Forty times a year we need a foot that holds the lower edge of a belt guard to a shredder's drive deck. The guard weighs at most 36 kg (0.72 m² of sheet 5 mm thick in all, and an 8 kg band). It is 145 deep and lies wholly outboard of its back plate's inner face, the datum. That plate has two 6.6 mm holes, 220 apart and 50 above the deck. The deck's flat top ends 65 inboard of the datum and then slopes down at 45° toward the guard. Midway between the holes stands the motor, which slides 55 forward and 35 back; its end shield, 326 in diameter with its centre 205 above the deck, begins 8 inboard. The motor's mounting plate begins 80 inboard.

The guard hangs beyond the edge of the flat deck, so the bracket has to reach out to it. An angle does that with one fold: 6 mm S235, laser-cut, bent to an inner radius of 9 and welded to the deck.

The upright leg lies against the guard's back plate. It fills 6 of the 8 mm before the motor's end shield, so the motor can slide past it when the belt is tensioned. Two M6 threads in this leg take the guard's screws, since nuts behind would foul the end shield when the motor is slid forward.

The lower leg is 74 long. It laps the flat deck by about 9 and stops 6 short of the motor's plate, which leaves room for the seam along its end, a 4 mm fillet. A leg of 77 would lap the deck by 12 but stop only 3 short, and the fillet would run into the plate by up to 1.

If the bracket bore the whole guard, 350 N would act 138 outside the deck's edge. Over a length of 280 that gives 350 × 138/1,680 = 29 MPa.

The part in CadQuery (millimetres):

```python
"""Guard bracket, placed as in the shredder: the datum is at x = -1205, with outboard toward -x; the deck's top is at z = 330, and forward is -y."""

import cadquery as cq

AXIS_Z = 1030
BEND = 1.5  # inner bend radius, in thicknesses
RAIL_Z = 330
SILL_T = 6
GUARD_IN = -1205
GUARD_FEET = [(760, -650), (980, -650)]

inner = BEND * SILL_T
outer = inner + SILL_T

part = (
    cq.Workplane("XZ", origin=(0, GUARD_FEET[1][0] + 30, 0))
    .moveTo(GUARD_IN, RAIL_Z + 90)
    .lineTo(GUARD_IN, RAIL_Z + outer)
    .tangentArcPoint((outer, -outer))
    .lineTo(-1131, RAIL_Z)  # leaves 6 for the seam before the motor's plate
    .line(0, SILL_T)
    .lineTo(GUARD_IN + outer, RAIL_Z + SILL_T)
    .tangentArcPoint((-inner, inner))
    .lineTo(GUARD_IN + SILL_T, RAIL_Z + 90)
    .close()
    .extrude(GUARD_FEET[1][0] - GUARD_FEET[0][0] + 60)
)

screws = (
    cq.Workplane("YZ", origin=(GUARD_IN, 0, AXIS_Z))
    .pushPoints(GUARD_FEET)
    .circle(6 / 2)
    .extrude(SILL_T)
)

result = part.cut(screws)
```
